This block houses a padlock's core, shackle and locking parts outdoors by the sea; 20,000 are needed a year. From the centre of its bottom face, z up, a figure-eight core of 14.2 × 25.1 × 35 mm enters from below, its lobes at x = 0 and −10.9; its lug needs a shoulder at z = 12 and room to y = 7. Shackle legs of 9.5 mm stand at x = ±14.5, the left ending at z = 40.8, the right on a spring seated at z = 3.5. The open left leg swings past at z = 58.8. A cam turns on the z axis: 12.9 mm wide up to z = 45.5, then 10.4 mm to z = 54.1. Its spring's lower leg needs a pocket at x = −7.3, y = −2.3. A stop plate keeps the cam in; it lies against the cavity's floor at z = 37.8, held by an M2.5 × 6 screw at x = −8.2, y = 3.4. Balls of 8 mm at x = ±8.5, z = 49.8 each push up with 2 kN and must not escape when the shackle is out. An M5 screw with a 3 mm shank enters the front at x = 9.2, z = 43.7, its tip seating at y = 6.6. A 4.5 mm bumper band surrounds the foot.

The many bores and the salt air point to free-cutting brass C360, sawn from drawn bar, milled and drilled in a jig. One section, 50 × 22.5 mm, runs the full 57 mm height, which leaves 1.8 mm under the open leg. Lobes of 14.3 mm leave 4.1 mm of wall at the middle of each face.

The ball passage is undercut to 8.2 mm between x = ±10.5 but only 7.2 mm wide beyond, so its lips hold the balls in. Its roof is 3.1 mm thick; bending under the balls is still to be tested. The passage is drilled from the right, where a 9 mm seat takes a closing plug.

Leg bores are 9.9 mm wide. The left one ends at z = 40.3, which leaves 2.5 mm above the cavity. Each has a 3 mm drain. The stop screw's hole passes 0.45 mm below the passage, a thin spot that the locked pull does not load. The bumper's groove is 1.5 mm deep and leaves 2.0 mm of wall beside the left lobe.

The model, in FreeCAD:

```python
"""Body."""

from math import radians, tan

import FreeCAD as App
import Part
from FreeCAD import Vector

WIDTH, THICK, HEIGHT = 50, 22.5, 57
FACE_R, SIDE_R, CORNER_R, EDGE = 110, 18, 0.8, 0.5
BEVEL, BEVEL_A = 2.1, 30  # flat bevel along the top of each face: width in plan, angle to the face
BEVEL_DROP = BEVEL / tan(radians(BEVEL_A))
DRAIN_D, SIDE_DRAIN_Z = 3, 40
SIDE_DRAIN_DEPTH, DRILL_POINT = 6.5, 118
LOBE_D, LOBE_PITCH = 14.3, 10.9
LOBES = [(0, 0, 180), (-LOBE_PITCH, 0, 0)]  # x, y and the angle of the seam, which faces the other lobe
MOUTH_D, MOUTH_DEPTH, MOUTH_EDGE = 14.5, 3.5, 0.4
FLOOR_Z = 37.8
LUG_Y, LUG_Z, LUG_LENGTH = 7, 12, 24  # recess for the SFIC's control lug
BUMPER_Z = 4.2
BUMPER_W = 4.5
GROOVE_DEPTH = 1.5
LEG_X = 14.5
LEG_BORE_D = 9.9
LEG_BORE_EDGE = 0.3
TOE_Z = 40.8
DEEP_FLOOR_Z = 3.5
OVERTRAVEL = 0.5
SHORT_FLOOR_Z = TOE_Z - OVERTRAVEL
STOP_X, STOP_Y, STOP_Z = 9.2, -9.4, 43.7
STOP_D = 5
STOP_PITCH = 0.8
STOP_SINK_D = 6.5
STOP_LENGTH = 16
STOP_TAP_DEPTH, STOP_HOLE_D, STOP_HOLE_DEPTH = 7.9, 3.1, THICK / 2 + STOP_Y + STOP_LENGTH
STOP_CORE_DEPTH = 9.1  # the core hole of the thread ends short of the ball passage
BALL_Z = 49.8
PASSAGE_D, WINDOW_D, LIP_X = 8.2, 7.2, 10.5  # drilled smaller than the balls, and undercut between two lips
PLUG_D = 9
PLUG_X = 20.5
FLANGE_H = 1.3
SCREW_D = 2.5
SCREW_PITCH = 0.45
SCREW_AT = (-8.2, 3.4)
SCREW_TAP_DEPTH = 5.6
CAM_BORE_D, CAM_BORE_Z, HEAD_BORE_D, HEAD_BORE_Z = 13, 46.2, 10.6, 54.3
GAP_A = 223
GAP_SPAN = 128
CAM_Z = FLOOR_Z + FLANGE_H
TORSION_TURNS = 4.8
HOOK_A = 15
TORSION_Z = CAM_Z + 0.5
X, Y, Z = Vector(1, 0, 0), Vector(0, 1, 0), Vector(0, 0, 1)
TORSION_PLACE = App.Placement(
    Vector(0, 0, TORSION_Z), App.Rotation(Z, GAP_A - GAP_SPAN / 2 - HOOK_A - 360 * TORSION_TURNS)
)
POCKET_D, POCKET_DEPTH, POCKET_OUT, POCKET_ASIDE = 3.5, 3, 7.25, -2.4  # the cam spring's lower leg bears on its wall
POCKET_AT = TORSION_PLACE.multVec(Vector(POCKET_OUT, POCKET_ASIDE, 0))


def body_section(height, grow=0):
    """The section of the body, extruded: crowned faces and rounder sides."""
    x, r = WIDTH / 2 - SIDE_R, SIDE_R + grow
    slot = Part.Wire([
        Part.LineSegment(Vector(-x, -r, 0), Vector(x, -r, 0)).toShape(),
        Part.Arc(Vector(x, -r, 0), Vector(x + r, 0, 0), Vector(x, r, 0)).toShape(),
        Part.LineSegment(Vector(x, r, 0), Vector(-x, r, 0)).toShape(),
        Part.Arc(Vector(-x, r, 0), Vector(-x - r, 0, 0), Vector(-x, -r, 0)).toShape(),
    ])
    section = Part.Face(slot).extrude(Vector(0, 0, height))
    for side in (1, -1):
        section = section.common(
            Part.makeCylinder(FACE_R + grow, height, Vector(0, side * (FACE_R - THICK / 2), 0))
        )
    corners = [e for e in section.Edges if e.BoundBox.ZLength > height / 2]
    return section.makeFillet(CORNER_R + max(grow, 0), corners)


def drill(base, direction, d, depth):
    """A blind hole with its drill point, from the base along the direction."""
    point = Part.makeCone(d / 2, 0, d / 2 / tan(radians(DRILL_POINT / 2)), Vector(0, 0, depth))
    hole = Part.makeCylinder(d / 2, depth).fuse(point)
    hole.Placement = App.Placement(base, App.Rotation(Z, direction))
    return hole


def tap(base, direction, d, pitch, depth, core_depth=None):
    """A blind thread, whose hole is drilled two pitches deeper unless its depth is given."""
    core = drill(base, direction, d - pitch, core_depth or depth + 2 * pitch)
    return core.fuse(Part.makeCylinder(d / 2, depth, base, direction))


body = body_section(HEIGHT)
body = body.makeChamfer(EDGE, [e for e in body.Edges if e.BoundBox.ZLength < EDGE])
bevel = Part.Face(
    Part.makePolygon([
        Vector(-WIDTH / 2, THICK / 2 - BEVEL, HEIGHT),
        Vector(-WIDTH / 2, THICK / 2, HEIGHT - BEVEL_DROP),
        Vector(-WIDTH / 2, THICK / 2, HEIGHT),
        Vector(-WIDTH / 2, THICK / 2 - BEVEL, HEIGHT),
    ])
).extrude(Vector(WIDTH, 0, 0))
body = body.cut(bevel).cut(bevel.mirror(Vector(0, 0, 0), Y))

# bumper groove
groove = body_section(BUMPER_W, EDGE).cut(body_section(BUMPER_W, -GROOVE_DEPTH))
groove.translate(Vector(0, 0, BUMPER_Z))
body = body.cut(groove)

# SFIC cavity, with a seat for the core's face plate
for x, y, seam_a in LOBES:
    at = Vector(x, y, 0)
    mouth_edge = Part.makeCone(MOUTH_D / 2 + MOUTH_EDGE, MOUTH_D / 2, MOUTH_EDGE)
    mouth_edge.Placement = App.Placement(at, App.Rotation(Z, seam_a))
    body = (
        body.cut(Part.makeCylinder(LOBE_D / 2, FLOOR_Z, at))
        .cut(Part.makeCylinder(MOUTH_D / 2, MOUTH_DEPTH, at))
        .cut(mouth_edge)
    )
body = body.cut(Part.makeBox(LOBE_PITCH, LUG_Y, LUG_LENGTH, Vector(-LOBE_PITCH, 0, LUG_Z)))

# cam bore, spring pocket and the hole for the plate screw
body = (
    body.cut(Part.makeCylinder(CAM_BORE_D / 2, CAM_BORE_Z))
    .cut(Part.makeCylinder(HEAD_BORE_D / 2, HEAD_BORE_Z))
    .cut(drill(Vector(POCKET_AT.x, POCKET_AT.y, FLOOR_Z), Z, POCKET_D, POCKET_DEPTH))
    .cut(tap(Vector(*SCREW_AT, FLOOR_Z), Z, SCREW_D, SCREW_PITCH, SCREW_TAP_DEPTH))
)

# shackle bores, each with a drain
for x, floor_z in ((LEG_X, DEEP_FLOOR_Z), (-LEG_X, SHORT_FLOOR_Z)):
    body = body.cut(Part.makeCylinder(LEG_BORE_D / 2, HEIGHT, Vector(x, 0, floor_z))).cut(
        Part.makeCone(
            LEG_BORE_D / 2,
            LEG_BORE_D / 2 + LEG_BORE_EDGE,
            LEG_BORE_EDGE,
            Vector(x, 0, HEIGHT - LEG_BORE_EDGE),
        )
    )
body = body.cut(drill(Vector(LEG_X, 0, 0), Z, DRAIN_D, DEEP_FLOOR_Z)).cut(
    drill(Vector(-WIDTH / 2, 0, SIDE_DRAIN_Z), X, DRAIN_D, SIDE_DRAIN_DEPTH)
)

# ball passage, whose lips keep both balls out of the empty shackle bores
body = (
    body.cut(Part.makeCylinder(WINDOW_D / 2, WIDTH / 2 + LEG_X, Vector(-LEG_X, 0, BALL_Z), X))
    .cut(Part.makeCylinder(PLUG_D / 2, WIDTH / 2, Vector(PLUG_X, 0, BALL_Z), X))
    .cut(Part.makeCylinder(PASSAGE_D / 2, 2 * LIP_X, Vector(-LIP_X, 0, BALL_Z), X))
)

# countersunk hole for the stop screw
face = Vector(STOP_X, -THICK / 2, STOP_Z)
body = (
    body.cut(tap(face, Y, STOP_D, STOP_PITCH, STOP_TAP_DEPTH, STOP_CORE_DEPTH))
    .cut(Part.makeCylinder(STOP_HOLE_D / 2, STOP_HOLE_DEPTH, face, Y))
    .cut(Part.makeCone(STOP_SINK_D / 2, 0, STOP_SINK_D / 2, face, Y))
)

result = body.removeSplitter()
Part.show(result)
```
